On a robot's vertical axis, a motor beside the axis must drive the input sleeve of a hollow reducer. Design the large gear on that sleeve. Heights are from the sleeve's flange face.

- Sleeve: flange 108 across, spigot 57.96 × 4 high, six M5 threads on a 96 circle, 10 deep.
- Pinion: module 1.5, 29 teeth, 105 mm from the axis, teeth from −2 to 16.
- A fixed 50 mm cable tube passes through the middle.
- Above, a 65 × 85 × 10 ball bearing steadies the gear; its housing holds it from 19 to 29.
- The room is 176 across, with its roof at 19.

Peak torque is 47 N m, at up to 760 rpm, both ways. The room is filled with grease, which must also reach the reducer below. 300 a year.

A 105 mm centre distance at module 1.5 means 140 teeth in all, so this gear has 111. It is 169.5 mm over the tips, 3.25 mm clear of the wall. The 14 mm face lies inside the pinion's 18, so small errors in height don't matter.

Peak tooth force is 47 / 0.08325 = 565 N, about 60 MPa at the root. Wear decides the material: case-hardening steel, turned, hobbed and hardened, with bore and bearing seat ground afterwards so that they run true to each other.

The 58 mm bore centres on the spigot and clears the cable tube by 4 mm. A hub rises to a shoulder at 19 and carries the bearing on a 65 mm seat. The six M5 heads are sunk 5.5 mm into the face. Six 8 mm holes on a 130 circle let grease through, and hold the blank while it is machined.

CAD program (CadQuery, mm):

```python
"""Centre gear."""

import math
import cadquery as cq


def polar(r, angle):
    return r * math.cos(math.radians(angle)), r * math.sin(math.radians(angle))


CLEARANCE = {3: 3.4, 4: 4.5, 5: 5.5, 6: 6.6, 8: 9, 10: 11, 12: 13.5}
COUNTERBORE = {3: 6.5, 4: 8, 5: 10, 6: 11, 8: 14, 10: 18}
PRESS = 0.01    # on a bearing's journal; its outer ring slides into an H7 seat
BACKLASH = 0.08
FIXTURE_D = 8
J1_MODULE = 1.5
J1_WHEEL_TEETH = 111
WHEEL_FACE = 14
WHEEL_R = J1_MODULE * (J1_WHEEL_TEETH + 2) / 2
JOURNAL_R = (65 + PRESS) / 2
BORE_R = 29
CHAMFER = 0.5
BOLT_D, BOLT_GRIP = 5, 8.5


def tooth_half_angle(module, teeth, r):
    """Half the angle that a 20 degree involute tooth fills at a radius."""
    pitch_r, pressure = module * teeth / 2, math.radians(20)
    at = math.acos(min(pitch_r * math.cos(pressure) / r, 1))
    return math.degrees((math.pi * module / 2 - BACKLASH) / (2 * pitch_r) + math.tan(pressure) - pressure - math.tan(at) + at)


def gear_gaps(module, teeth, face):
    """The gaps of a spur gear; a tooth stands on +x."""
    radii = [module * (teeth / 2 + h) for h in (-1.25, -0.55, -0.25, 0.1, 0.55, 1.3)]
    a = [polar(r, tooth_half_angle(module, teeth, r)) for r in radii]
    b = [polar(r, 360 / teeth - tooth_half_angle(module, teeth, r)) for r in radii]
    gap = (
        cq.Workplane("XY")
        .moveTo(*b[0])
        .lineTo(*a[0])
        .lineTo(*a[1])
        .spline(a[2:], includeCurrent=True)
        .lineTo(*b[-1])
        .spline(b[-2:0:-1], includeCurrent=True)
        .close()
        .extrude(face)
        .val()
    )
    return cq.Workplane("XY").polarArray(0, 0, 360, teeth).eachpoint(lambda loc: gap.moved(loc))


# the turned blank, as points (r, z)
wheel = (
    cq.Workplane("XZ")
    .polyline([
        (BORE_R + CHAMFER, 0),
        (WHEEL_R - CHAMFER, 0),
        (WHEEL_R, CHAMFER),
        (WHEEL_R, WHEEL_FACE - CHAMFER),
        (WHEEL_R - CHAMFER, WHEEL_FACE),
        (35, WHEEL_FACE),
        (35, 19),
        (JOURNAL_R, 19),
        (JOURNAL_R, 28 - CHAMFER),
        (JOURNAL_R - CHAMFER, 28),
        (BORE_R + CHAMFER, 28),
        (BORE_R, 28 - CHAMFER),
        (BORE_R, CHAMFER),
    ])
    .close()
    .revolve(360, (0, 0, 0), (0, 1, 0))
)

# screw holes, then the fixture holes, which let grease through
wheel = (
    wheel.copyWorkplane(cq.Workplane("XY", origin=(0, 0, WHEEL_FACE)))
    .polarArray(96 / 2, 0, 360, 6)
    .cboreHole(CLEARANCE[BOLT_D], COUNTERBORE[BOLT_D], WHEEL_FACE - BOLT_GRIP)
    .polarArray(130 / 2, 30, 360, 6)
    .hole(FIXTURE_D)
)

wheel = wheel.cut(gear_gaps(J1_MODULE, J1_WHEEL_TEETH, WHEEL_FACE))

result = wheel
```
